A chuck rises and falls 4 mm on a round quill. Without this part the quill could turn, and the sample's alignment would be lost.

- Quill: ground steel, 14 mm across. It must not be drilled or marked, and the part's angle on it is set at assembly.
- Height: with the quill down, 6.5 mm are free between the fixed column, 28 mm across, and the chuck's hub, 32 mm across.
- Guide: a fixed upright steel pin, 6 mm across, its axis 24 mm behind the quill's. The part slides along it.
- Torque: hoses and lift pin turn the quill with about 0.03 N·m. There must be no free turn under that.
- A bought ball plunger may take up play: M4, 9 mm long, 8 N.
- Return spring: it stands round the guide pin on a washer 12 mm across, and presses down on the part with up to 6 N.
- One per station, 60 stations a year.

Play at the guide pin would become play in the sample's angle, so the fork is sprung. One prong bears on the pin directly. The other holds the ball plunger, which pushes with 8 N at 24 mm. That resists 8 × 0.024 = 0.19 N·m, six times the torque from hoses and lift pin, yet the arm still slides up and down.

The arm is milled from 6061-T6 and anodised black. Bore and fork are cut from one zero, so that the fork's flank is parallel to the quill. The fork is 6.5 mm wide, which leaves 0.5 mm for the ball beside the 6 mm pin. The spring's washer spans this gap and rests on both prongs.

A slit and an M3 screw clamp the bore on the quill. This leaves the ground surface whole, and the angle can be set before tightening. The thickness of 6 mm fits the 6.5 mm space and still covers the screw's 5.5 mm head. The prongs are at least 9 mm wide, enough thread for the whole plunger.

The part in FreeCAD (millimetres):

```python
"""Quill arm, drawn with the quill up, 4 mm above its low place. The quill's axis is z, y points to the rear, and the column's top is at z = 74."""

import math

import FreeCAD as App
import Part
from FreeCAD import Vector

X = Vector(1, 0, 0)
Z = Vector(0, 0, 1)


def both(size, middle=0):
    return middle - size / 2, middle + size / 2


GAP = 0.3  # between sliding plates
CLEAR = {2: 2.4, 2.5: 2.9, 3: 3.4, 4: 4.5, 5: 5.5, 6: 6.6, 10: 11}  # ISO 273
COLUMN_TOP = 74
LIFT = 4
QUILL_D = 14
LIFT_GUIDE = (6, 53)
LIFT_GUIDE_Y = 24
QUILL_ARM_W, QUILL_ARM_T, QUILL_ARM_FRONT, QUILL_ARM_END = 25, 6, -10.5, 30
QUILL_ARM_Z = COLUMN_TOP + GAP + LIFT + QUILL_ARM_T / 2
ARM_EAR_W, ARM_EAR_END, ARM_PINCH_Y = 10, -20, -16
ARM_PLUNGER, FORK_ROOT = (4, 9.5, 0.5), 19.5  # thread, length and the ball's height as fitted
PINCH_SLIT_W = 0.8


def outline(*corners):
    """A polygon through corners (u, v, radius)."""
    points = [Vector(u, v, 0) for u, v, _ in corners]
    arcs = []
    for i, (u, v, radius) in enumerate(corners):
        corner = points[i]
        back = (points[i - 1] - corner).normalize()
        ahead = (points[(i + 1) % len(points)] - corner).normalize()
        inward = (back + ahead).normalize()
        angle = back.getAngle(ahead) / 2
        reach = radius / math.tan(angle)
        middle = corner + inward * (radius / math.sin(angle) - radius)
        arcs.append((corner + back * reach, middle, corner + ahead * reach))
    edges = []
    for arc, following in zip(arcs, arcs[1:] + arcs[:1]):
        edges.append(Part.Arc(*arc).toShape())
        edges.append(Part.LineSegment(arc[2], following[0]).toShape())
    return Part.Face(Part.Wire(edges))


def mirrored(*corners):
    """An outline from its half at positive u."""
    return outline(*corners, *[(-c[0], *c[1:]) for c in corners[::-1]])


def oblong(us, vs, radius):
    return outline((us[0], vs[0], radius), (us[1], vs[0], radius), (us[1], vs[1], radius), (us[0], vs[1], radius))


def prism(span, face):
    """Extrudes a face along z."""
    low, high = span
    return face.translated(Z * low).extrude(Z * (high - low))


def block(xs, ys, zs):
    return Part.makeBox(xs[1] - xs[0], ys[1] - ys[0], zs[1] - zs[0], Vector(xs[0], ys[0], zs[0]))


def drill(at, along, d, depth):
    return Part.makeCylinder(d / 2, depth, Vector(*at), along)


half, ear, zs = QUILL_ARM_W / 2, ARM_EAR_W / 2, both(QUILL_ARM_T, QUILL_ARM_Z)
fork = (-LIFT_GUIDE[0] / 2, LIFT_GUIDE[0] / 2 + ARM_PLUNGER[2])
arm = prism(zs, mirrored((ear, ARM_EAR_END, 1), (ear, QUILL_ARM_FRONT, 2.2), (half, QUILL_ARM_FRONT, 5), (half, QUILL_ARM_END, 2)))
for tool in (
    drill((0, 0, zs[0]), Z, QUILL_D, QUILL_ARM_T),
    prism(zs, oblong(fork, (FORK_ROOT, QUILL_ARM_END + 5), 2.2)),
    block(both(PINCH_SLIT_W), (ARM_EAR_END, 0), zs),
    drill((0, ARM_PINCH_Y, QUILL_ARM_Z), X, CLEAR[3], ear),
    drill((0, ARM_PINCH_Y, QUILL_ARM_Z), -X, 3, ear),
    drill((0, LIFT_GUIDE_Y, QUILL_ARM_Z), X, ARM_PLUNGER[0], half),
):
    arm = arm.cut(tool)

result = arm.removeSplitter()
Part.show(result)
```
